- Bottom plate of a 2.6 kg folding quadcopter's frame; keep it light.
- Datum: rotors' middle, x left, y rearward, mm.
- M3 spacers: (0, −217), (±53, −116), (±42, 12), (±51, 96).
- M3 tray posts: (±50, −168), (±50, 80). M3 board screws: (±33, 39), (±33, 98).
- M3 retract screws: x 20 and 64 at y −77.5 and −35; x −20 and −64 at y −85 and −42.5.
- Arm pivot posts, 5.95 across: (±52.5, −188.9), (±87.8, 2.5). Front arms point 13° forward of sideways and fold 66° rearward; rear arms point 58° rearward and fold 32° more.
- An M5 lock bolt stands 31 behind each pivot, opposite the arm. Its knob's spigot, 7.9 across, enters 1.8 deep, open and folded.
- Cable ties at (±14, −100), 10 wide; 10 mm key access at (0, −104); leads pass at (−35, −103) and (0, −8).
- Each rear lock presses with 173 N.
- 2,000 a year.

The plate is a flat piece with many holes and no forming, so I rout it from 2 mm woven carbon-fibre laminate, which is light and needs no tool of its own. The thickness follows from the knobs: a 1.8 mm spigot stays 0.2 mm short of the upper face and can't touch the arm.

Phenolic laminate would be too weak for the rear locks. Each presses with 173 N, 46 mm from the nearest spacer, on a strip about 45 mm wide between window and edge: 173 × 46 / (45 × 2² / 6) = 265 MPa, and phenolic laminate breaks at 100 to 150 MPa. Even if the upper plate took half through the bolt, no margin would be left. Woven carbon-fibre laminate bears 500 MPa or more along its fibres, nearly twice the 265. The line from that spacer to the lock runs about 51° from the plate's width, so the sheet is turned by 45° on the router, and on both sides fibres lie within 6° of that line. At 1.55 g/cm³ the plate's 77.7 cm³ weigh 120 g, some 10 g more than in phenolic. Carbon also conducts, so rubber trim lines the two windows that leads pass, and the power board stands 4 mm clear on nylon spacers.

Each lock gets two 8 mm seats, one for each end of the fold, joined by a curved slot 5.4 mm wide. The bolt passes along the slot, but the 7.9 mm spigot can't. The arm therefore stays put until the knob is backed off.

The pivot holes are 6 mm for the 5.95 mm posts, and the M3 holes are 3.4 mm. The outline, 338 mm long and about 217 mm wide, runs round the outermost pivots and spacers. Seven windows with 5 mm corners save weight and let the leads through.

The model, in CadQuery:

```python
"""Lower plate."""

import math
import cadquery as cq


def sin(degrees):
    return math.sin(math.radians(degrees))


def cos(degrees):
    return math.cos(math.radians(degrees))


DIAGONAL = 650
ROTOR_XY = DIAGONAL / 2 * cos(45)
FRONT_SWEEP, REAR_SWEEP = -13, 58  # the left arms' directions from +x
FRONT_REACH, REAR_REACH = 182, 268  # fold pivot to rotor
FRONT_FOLD, REAR_FOLD = 66, 32  # both fold rearward
LEG_X = 72
LEG_Y = -60
M3_CLEAR = 3.4
PLATE_T = 2  # woven carbon-fibre laminate, its fibres at 45 degrees to x and y
PLATE_CORNER = 5
LOWER_OUTLINE = ((42, -226), (60, -208), (68, -190), (58, -152), (64, -102), (92, -80), (92, -42), (102, -30), (109, 2), (98, 20), (62, 34), (57, 106), (40, 112))
LOWER_WINDOWS = ((0, -196, 24, 26), (0, -146, 64, 44), (35, -103, 22, 18), (0, -8, 64, 36), (0, 42, 44, 40), (0, 86, 44, 32))  # x, y, width, length
WINDOW_R = 5
SPACER_SPOTS = ((0, -217), (53, -116), (42, 12))
TAIL_POST = (51, 96)
MAST_Y, MAST_ACCESS = -104, 10  # a key reaches the mast's screw through the lower plate
TIE, TIE_SPAN = (14, -100), 10  # holds a front arm's leads behind their slack loop
BAR_YS = (-168, 80)
TRAY_POST_X = 50
PIVOT_BORE = 6
LOCK_X = -31
LOCK_D = 5
LOCK_SLOT = LOCK_D + 0.4
LOCK_SEAT = 8
CASE_EARS = (-52, -8)
EAR_HOLES = (17.5, 25)
POWER_BOARD_Y = 62
POWER_BOARD_HOLES = ((33, -23), (33, 36))


def both_sides(spots):
    """Each spot on the left, and its mirror image on the right."""
    return [(side * x, *rest) for x, *rest in spots for side in ((1, -1) if x else (1,))]


def arm_layout():
    """Front left, front right, rear left, rear right: side, pivot, direction, reach and fold."""
    arms = []
    for end, sweep, reach, fold in ((-1, FRONT_SWEEP, FRONT_REACH, FRONT_FOLD), (1, REAR_SWEEP, REAR_REACH, REAR_FOLD)):
        for side in (1, -1):
            pivot = (side * (ROTOR_XY - reach * cos(sweep)), end * ROTOR_XY - reach * sin(sweep))
            arms.append((side, pivot, sweep if side > 0 else 180 - sweep, reach, fold))
    return arms


def lock_place(arm, share, off=0):
    """Where an arm's lock bolt stands at a share of its fold, moved by off along the arm."""
    side, (x, y), angle, _, fold = arm
    turn = angle + side * fold * share
    return (x + (LOCK_X + off) * cos(turn), y + (LOCK_X + off) * sin(turn))


def lock_way(arm, off=0):
    return [lock_place(arm, share, off) for share in (0, 0.5, 1)]


ARMS = arm_layout()
FOLD_PIVOTS = [arm[1] for arm in ARMS]
SPACERS = both_sides([*SPACER_SPOTS, TAIL_POST])
TRAY_POSTS = both_sides([(TRAY_POST_X, y) for y in BAR_YS])
RETRACT_SCREWS = [(side * (LEG_X + x), LEG_Y + side * y) for side in (1, -1) for x in CASE_EARS for y in (-EAR_HOLES[0], EAR_HOLES[1])]
BOARD_SCREWS = both_sides([(x, POWER_BOARD_Y + y) for x, y in POWER_BOARD_HOLES])
TIE_HOLES = both_sides([(TIE[0] + way * TIE_SPAN / 2, TIE[1]) for way in (1, -1)])


plate = (
    cq.Workplane("XY")
    .polyline([*LOWER_OUTLINE, *((-x, y) for x, y in LOWER_OUTLINE[::-1])])
    .close()
    .extrude(PLATE_T)
    .edges("|Z")
    .fillet(PLATE_CORNER)
)

for x, y, width, length in both_sides(LOWER_WINDOWS):
    window = (
        cq.Workplane("XY")
        .box(width, length, PLATE_T, centered=(True, True, False))
        .edges("|Z")
        .fillet(WINDOW_R)
        .translate((x, y, 0))
    )
    plate = plate.cut(window)

plate = (
    plate.faces(">Z")
    .workplane(origin=(0, 0, 0))
    .pushPoints([*SPACERS, *TRAY_POSTS, *RETRACT_SCREWS, *BOARD_SCREWS, *TIE_HOLES])
    .hole(M3_CLEAR)
    .pushPoints(FOLD_PIVOTS)
    .hole(PIVOT_BORE)
    .pushPoints([(0, MAST_Y)])
    .hole(MAST_ACCESS)
    .pushPoints([lock_place(arm, share) for arm in ARMS for share in (0, 1)])
    .hole(LOCK_SEAT)  # the knob's spigot enters here, open and folded
)

for arm in ARMS:
    outer = lock_way(arm, -LOCK_SLOT / 2)
    inner = lock_way(arm, LOCK_SLOT / 2)
    slot = (
        cq.Workplane("XY")
        .moveTo(*outer[0])
        .threePointArc(outer[1], outer[2])
        .lineTo(*inner[2])  # the slot ends inside the seats
        .threePointArc(inner[1], inner[0])
        .close()
        .extrude(PLATE_T)
    )
    plate = plate.cut(slot)  # only the bolt can pass from seat to seat

result = plate
```
